A toy quadcopter's propeller and its driven gear wheel share this shaft. Heights z in mm from the floor.
- Wheel: bore 2.05, z=2.2 to 5.1, pushed on from above; carries 8 mN m at most
- Bushes: oiled bronze, bore 2, at z=5.3 to 7.8 and z=30.2 to 32.7
- Propeller: bore 2 from z=33.2, its floor resting on the shaft's end at z=44; a flat in the bore, 0.72 from the axis, above z=41; a 1 mm screw crosses at z=42.5, square to that flat
- Lift: 0.5 N upward, passed to the wheel's underside
- Pod floor at z=0.9: with the propeller off, the shaft must not drop out of its bushes
- Up to 4,250 rpm; damp grass now and then
- 400,000 a year

Damp grass calls for stainless steel, and at 400,000 a year a small head is best formed on wire, not turned. The journal is then ground to 1.96 mm, which gives 0.04 mm of clearance in the bushes.

The 3.2 mm head sits right under the wheel. Lift therefore goes through solid metal, and the 2.1 mm knurl has only the torque to hold.

Below the head the shaft tapers to a 1.2 mm foot at z=1.1, 0.2 mm above the floor. With the propeller off it stands there, still in both bushes, and the small foot rubs little if the shaft turns.

At the top a flat 4.5 mm long, 0.7 mm from the axis, drives the propeller. It also turns the propeller so that the cross holes meet. The 1.1 mm hole lies 1.5 mm from the end, where a knock on the blades bends the shaft least. A 0.2 mm chamfer leads the end into wheel, bushes and hub.

The part in CadQuery (millimetres):

```python
"""Rotor shaft."""

import cadquery as cq

SKIN = 0.9
GEAR_Z = 2.2
SHAFT_D, SHAFT_TOP, SHAFT_POINT, KNURL_D, KNURL_TOP = 1.96, 44, 0.2, 2.1, 4.9
SHAFT_FOOT, SHAFT_FOOT_D, SHAFT_HEAD_D, SHAFT_HEAD_CONE = SKIN + 0.2, 1.2, 3.2, 0.4  # at rest, or without its propeller, the shaft stands on the pod's floor
FLAT_Y, FLAT_L = 0.7, 4.5  # the flat that drives the propeller and turns its cross hole to the shaft's
CROSS_Z = SHAFT_TOP - 1.5
CROSS_HOLE = 1.1

shaft = (
    cq.Workplane("XZ")
    .polyline([(0, SHAFT_FOOT), (SHAFT_FOOT_D / 2, SHAFT_FOOT), (SHAFT_HEAD_D / 2, SHAFT_FOOT + SHAFT_HEAD_CONE), (SHAFT_HEAD_D / 2, GEAR_Z), (KNURL_D / 2, GEAR_Z), (KNURL_D / 2, KNURL_TOP),
               (SHAFT_D / 2, KNURL_TOP), (SHAFT_D / 2, SHAFT_TOP - SHAFT_POINT), (SHAFT_D / 2 - SHAFT_POINT, SHAFT_TOP), (0, SHAFT_TOP)])
    .close()
    .revolve(360, (0, 0), (0, 1))
)
flat = cq.Workplane("XY", origin=(0, FLAT_Y, SHAFT_TOP - FLAT_L)).box(SHAFT_D, SHAFT_D, FLAT_L, centered=(True, False, False))
cross_hole = cq.Workplane("XZ", origin=(0, 0, CROSS_Z)).circle(CROSS_HOLE / 2).extrude(SHAFT_D, both=True)

result = shaft.cut(flat).cut(cross_hole)
```
